We need a sealed cover for the encoder at the back of a servo motor, 30,000 a year, against dust and oil mist. Take the rim as datum, depths rearward.

It centres on a pilot 52.9 mm across and 4 mm long, whose O-ring (1.5 mm cord in a groove of 50.6 mm) lies 2 mm deep. Tapped M2.5 holes wait at (±17, ±27).

Inside, a spring 51.2 mm across lies at 4 mm depth, and the encoder with its wires fills 46 mm across down to 38 mm. The lead leaves on +X through an M12 x 1.5 gland with a 15 mm sealing ring, axis 14 mm from the rim.

Outside, stay within 62 mm square and 59 mm deep, apart from the gland. A hex key for M5 screws must pass along the corners at (±24.75, ±24.75).

A deep cup with a gland boss is a natural die casting. A380 also takes a cut thread and screens the encoder electrically, which a plain plastic cup would not.

The cup is 57 mm across at the rim and 43.5 mm deep, with draft inside and out and walls from 1.9 mm, at the turned seat. That leaves about 3 mm behind the wires. Only the rim and a 53 mm seat, 4.5 mm deep, are turned; against the 50.6 mm groove they squeeze the O-ring by a fifth.

The screws lie outside the cup, so two wings carry them, above and below. They are 39 mm wide and 3.5 mm thick, which keeps the corners open for the hex key.

On +X a pad is faced flat at 31 mm from the axis for the gland's sealing ring. It leaves about 5 mm of metal for the M12 thread, a little over three turns. The gland's hole is cored first, so little is left to cut.

The model, in build123d:

```python
"""Encoder cover."""

import math
from build123d import *

FRAME = 60
FLUTE_DEPTH = 10.5
LOBE_R = 2.5
DRAFT = 1
CAST_STOCK = 0.5
CAST_FILLET, RIB_FILLET = 1, 0.6
LEAD_IN = 0.4
CLEAR = {2: 2.2, 2.5: 2.8, 3: 3.4, 4: 4.5}
REAR_PILOT_D = 53
COVER_D, COVER_L, COVER_EDGE_R = 57, 43.5, 4
WING_W, WING_T, WING_FILLET = FRAME - 2 * FLUTE_DEPTH, 3.5, 0.8
COVER_WALL, COVER_END_T, COVER_SEAT_L = 2.3, 2.5, 4.5
COVER_X, COVER_Y = 17, 27
COVER_HOLES = [(i * COVER_X, j * COVER_Y) for i, j in ((1, 1), (-1, 1), (-1, -1), (1, -1))]
GLAND_BACK, GLAND_FACE, GLAND_PAD_W, GLAND_PAD_L, GLAND_CORE_D = 14, 31, 18, 23, 9.8
GLAND_D = 12
UP = (Align.CENTER, Align.CENTER, Align.MIN)
DOWN = (Align.CENTER, Align.CENTER, Align.MAX)


def tan(degrees):
    return math.tan(math.radians(degrees))


def half_section(*points):
    """A section of (radius, z) points, to be revolved about Z."""
    with BuildSketch(Plane.XZ) as section:
        Polygon(*points, align=None)
    return section.sketch


def edges_at(part, z):
    return part.edges().filter_by(lambda e: abs(e.bounding_box().min.Z - z) < 1e-4 and abs(e.bounding_box().max.Z - z) < 1e-4)


def cover_room():
    r, depth = COVER_D / 2 - COVER_WALL, COVER_L + CAST_STOCK - COVER_END_T
    with BuildPart() as room:
        with Locations((0, 0, CAST_STOCK)):
            Cone(r - depth * tan(1.5 * DRAFT), r, depth, align=DOWN)
        fillet(edges_at(room, COVER_END_T - COVER_L), COVER_EDGE_R - COVER_END_T)
    return room.part


def gland_core():
    with BuildPart() as pin:
        Cone(GLAND_CORE_D / 2 - GLAND_CORE_D * tan(3 * DRAFT), GLAND_CORE_D / 2, GLAND_CORE_D, align=DOWN)
    return pin.part


def cover_casting():
    """The die casting, parted at the rim (z = 0), with its machining stock."""
    parting, depth = Plane.XY.offset(CAST_STOCK), COVER_L + CAST_STOCK
    r, root_r = COVER_D / 2, COVER_D / 2 - (WING_T + CAST_STOCK) * tan(DRAFT)
    with BuildPart() as wings:
        with BuildSketch(Plane.XZ) as section:
            Polygon((0, CAST_STOCK), (FRAME, CAST_STOCK), (FRAME, -WING_T), (root_r - 0.05, -WING_T), (root_r - 0.2, -2 * WING_T), (0, -2 * WING_T), align=None)
            fillet(section.vertices().sort_by_distance((root_r, -WING_T))[0], WING_FILLET)
        revolve(axis=Axis.Z)
        with BuildSketch(parting):
            RectangleRounded(WING_W, FRAME, LOBE_R)
        extrude(amount=-3 * WING_T, taper=DRAFT, mode=Mode.INTERSECT)
    with BuildPart() as pad:  # for the cable gland
        with BuildSketch(parting):
            with Locations((GLAND_FACE + CAST_STOCK + 0.3, 0)):
                RectangleRounded(GLAND_FACE / 2, GLAND_PAD_W + 1, 1.5, align=(Align.MAX, Align.CENTER))
        extrude(amount=-GLAND_PAD_L - CAST_STOCK, taper=DRAFT)
        fillet(edges_at(pad, -GLAND_PAD_L), CAST_FILLET)
    with BuildPart() as casting:
        with Locations(parting):
            Cone(r - depth * tan(DRAFT), r, depth, align=DOWN)
        fillet(edges_at(casting, -COVER_L), COVER_EDGE_R)
        add(pad.part)
        fillet(casting.edges(Select.NEW).filter_by(lambda e: e.center().Z < 0), RIB_FILLET)
        add(wings.part)
        add(cover_room(), mode=Mode.SUBTRACT)
        with Locations(Location((GLAND_FACE + 1, 0, -GLAND_BACK), (0, 90, 0))):
            add(gland_core(), mode=Mode.SUBTRACT)
    return casting.part


seat_r = REAR_PILOT_D / 2
with BuildPart() as cover:
    add(cover_casting())
    # rim, and the seat that the O-ring seals in
    revolve(half_section((0, 1), (FRAME, 1), (FRAME, 0), (seat_r + LEAD_IN, 0), (seat_r, -2 * LEAD_IN), (seat_r, -COVER_SEAT_L), (seat_r - 1, -COVER_SEAT_L - 1), (0, -COVER_SEAT_L - 1)), Axis.Z, mode=Mode.SUBTRACT)
    with Locations(*COVER_HOLES):
        Hole(CLEAR[2.5] / 2, WING_T + WING_FILLET)
    with Locations(Location((GLAND_FACE, 0, -GLAND_BACK), (0, 90, 0))):
        Box(FRAME, FRAME, 1, align=UP, mode=Mode.SUBTRACT)
        Hole(GLAND_D / 2, GLAND_FACE / 2)  # M12 x 1.5

result = cover.part
```
